Twenty-four keystone modules, 18.5 mm apart in one row, latch into this piece from behind; each needs a 14.9 x 19.2 mm opening with edges 1.5 mm thick, centred on the panel's mid-height, and rests its shoulders 10 mm behind the panel's face. Measured from the middle of that face, the piece fits between two coated flanges 40.6 mm apart that run from 2.5 to 10 mm back, where M2.5 screws arrive from above and below at x = ±65.5 and ±196.5, 5.5 mm back; a cable shelf's arms stand outside x = ±222.75, and its feet fill the lower corners outward from x = ±204.5, up to 17.7 mm below centre. A plug pushes rearward with 50 N at any opening's edge, the modules' metal bodies must be earthed through the piece to an M3 ring terminal fitted from the rear, and 30,000 are needed a year for dry rooms.

Latching edges and earthing both call for bare, conductive sheet 1.5 mm thick, so this is DC01 steel with bright nickel instead of paint.

Flat, the 10.5 mm rail under the openings would reach about 410 MPa when 50 N acts midway between screws 131 mm apart. Folding a flange onto it, 7.5 mm deep overall, brings that to about 80 MPa. The flanges also take the screw threads. The channel is 40.3 mm high, which lets it slide in with 0.15 mm a side, and 445 mm long, 0.25 mm short of each arm.

The lower flange stops at x = ±203, and the corners are cut away to 16.9 mm below centre, clear of the feet. The flat rail left there may see 180 MPa, to be tested.

Three turns of M3 in bare sheet are few for an earth screw, so a collar drawn 1.3 mm forward makes the thread 2.8 mm long. A progressive die makes the piece; the M2.5 threads lie close to the folds and are cut afterwards in a jig.

The model, in CadQuery:

```python
"""Jack frame. Plated channel that the modules latch into. Origin in the middle of the panel's face, x along the ports, y rearward, z up."""

import cadquery as cq

SHEET = 1.5
BEND_IN = 1
BEND_OUT = BEND_IN + SHEET
PUNCH_R = 0.75                          # corners of the trimmed outlines; catching edges stay square
PLAY = 0.2                              # a side, round the plated frame
HEIGHT = 43.7
PORTS, PORT_PITCH = 24, 18.5
PORT_W, PORT_R = 14.9, 0.5
CATCH_H = 19.2                          # in the frame: a module's rib and latch catch on its edges
PANEL_DEPTH = 10
FOLD_L = 445
FRAME_L = FOLD_L
FRAME_H = HEIGHT - 2 * (SHEET + PLAY)
FRAME_DEPTH = PANEL_DEPTH - BEND_OUT    # its flanges end at the front plate's folds
SOLE_L = 406                            # its lower flange, which leaves room for the arms' feet
EARTH_D = 3                             # ISO metric M3, for the earth lead's ring terminal
EARTH_AT = ((1 - PORTS / 2) * PORT_PITCH, 13.8)     # above the web between ports 1 and 2
COLLAR_H = 1.3                          # drawn collar that lengthens the earth thread
SCREWS, SCREW_PITCH, SCREW_Y = 4, 131, 5.5
SCREW_D = 2.5
SCREW_XS = [(i - (SCREWS - 1) / 2) * SCREW_PITCH for i in range(SCREWS)]

# folded channel, open towards the front plate
inside = (
    cq.Workplane("XY", origin=(0, PANEL_DEPTH - FRAME_DEPTH, 0))
    .box(FRAME_L, FRAME_DEPTH - SHEET, FRAME_H - 2 * SHEET, centered=(True, False, True))
    .edges("|X and >Y")
    .fillet(BEND_IN)
)
frame = (
    cq.Workplane("XY", origin=(0, PANEL_DEPTH - FRAME_DEPTH, 0))
    .box(FRAME_L, FRAME_DEPTH, FRAME_H, centered=(True, False, True))
    .edges("|X and >Y")
    .fillet(BEND_OUT)
    .cut(inside)
)

# the lower corners are cut away over the arms' feet
corners = (
    cq.Workplane("XZ", origin=(0, 0, -FRAME_H / 2))
    .rarray(FRAME_L, 1, 2, 1)
    .rect(FRAME_L - SOLE_L, 2 * (BEND_OUT + PUNCH_R))
    .extrude(-PANEL_DEPTH)
    .edges("|Y")
    .fillet(PUNCH_R)
)
frame = frame.cut(corners)

# earth collar
web = cq.Workplane("XZ", origin=(0, PANEL_DEPTH - SHEET, 0))      # the web's front side
frame = frame.union(web.moveTo(*EARTH_AT).circle((EARTH_D + SHEET) / 2).extrude(COLLAR_H))

# keystone holes and threads
ports = (
    cq.Workplane("XZ")
    .rarray(PORT_PITCH, 1, PORTS, 1)
    .rect(PORT_W, CATCH_H)
    .extrude(-PANEL_DEPTH)
    .edges("|Y")
    .fillet(PORT_R)
)
earth = cq.Workplane("XZ").moveTo(*EARTH_AT).circle(EARTH_D / 2).extrude(-PANEL_DEPTH)
screws = (
    cq.Workplane("XY", origin=(0, 0, -HEIGHT / 2))
    .pushPoints([(x, SCREW_Y) for x in SCREW_XS])
    .circle(SCREW_D / 2)
    .extrude(HEIGHT)
)
result = frame.cut(ports).cut(earth).cut(screws)
```
